On top of a drone's video board sits a processor that gives off 2.8 W, with only the propellers' air to cool it. Design the cover that protects its bare silicon and spreads its heat.

Origin: middle of the chip, on the top of its package. The package is 19 × 19 mm. The silicon, 9 × 9 mm, stands 0.7 mm above it in the middle. The cover may rest on both.

A driver 5.5 mm across must still reach a nut at x = 8.45, y = 12.45. Mass counts, as the whole aircraft may weigh 60 g. The surface should stay clean in damp air. One per aircraft, 20,000 a year.

Heat has to get from 81 mm² of silicon to as much moving air as possible. Copper conducts it best at a fair price, and a sheet 0.4 mm thick keeps the mass down.

The cover is as large as the package, 19 × 19 mm, which is 4.5 times the silicon's area. It can't grow toward the nut, because the driver passes 0.2 mm from the package's edge.

Its centre is raised by 0.7 mm, so that the rim lies on the package while the crown touches the silicon. The crown is 11.8 mm wide, which leaves 1.4 mm round the silicon for bonding tolerance. The raised part widens to 14.2 mm at its foot. That slope of about 30° lets the copper stretch without tearing. A flat rim 2.4 mm wide remains for the adhesive.

Blanking and one embossing stroke make it from strip. Tin plating keeps the copper from tarnishing.

The part in FreeCAD (millimetres):

```python
"""Chip cover."""

import FreeCAD as App
import Part
from FreeCAD import Vector

SOC_W = 19
COVER_T, COVER_RISE, COVER_CROWN, COVER_FOOT, COVER_R = 0.4, 0.7, 11.8, 14.2, 1.2


def rounded_square(w, r, z):
    """A centred square wire with round corners, at height z."""
    c = w / 2 - r
    corners = [(c, c), (-c, c), (-c, -c), (c, -c)]
    arcs = [
        Part.makeCircle(r, Vector(x, y, z), Vector(0, 0, 1), 90 * i, 90 * (i + 1))
        for i, (x, y) in enumerate(corners)
    ]
    edges = []
    for i, arc in enumerate(arcs):
        following = arcs[(i + 1) % 4]
        edges.append(arc)
        edges.append(Part.makeLine(arc.Vertexes[-1].Point, following.Vertexes[0].Point))
    return Part.Wire(edges)


def cover_emboss(z):
    """The raised centre, as a solid that stands on z."""
    foot = rounded_square(COVER_FOOT, COVER_R + (COVER_FOOT - COVER_CROWN) / 2, z)
    crown = rounded_square(COVER_CROWN, COVER_R, z + COVER_RISE)
    return Part.makeLoft([foot, crown], True, True)


def make_chip_cover():
    cover = Part.Face(rounded_square(SOC_W, 0.5, 0)).extrude(Vector(0, 0, COVER_T))
    cover = cover.fuse(cover_emboss(COVER_T)).removeSplitter()
    return cover.cut(cover_emboss(0))


result = make_chip_cover()
Part.show(result)
```
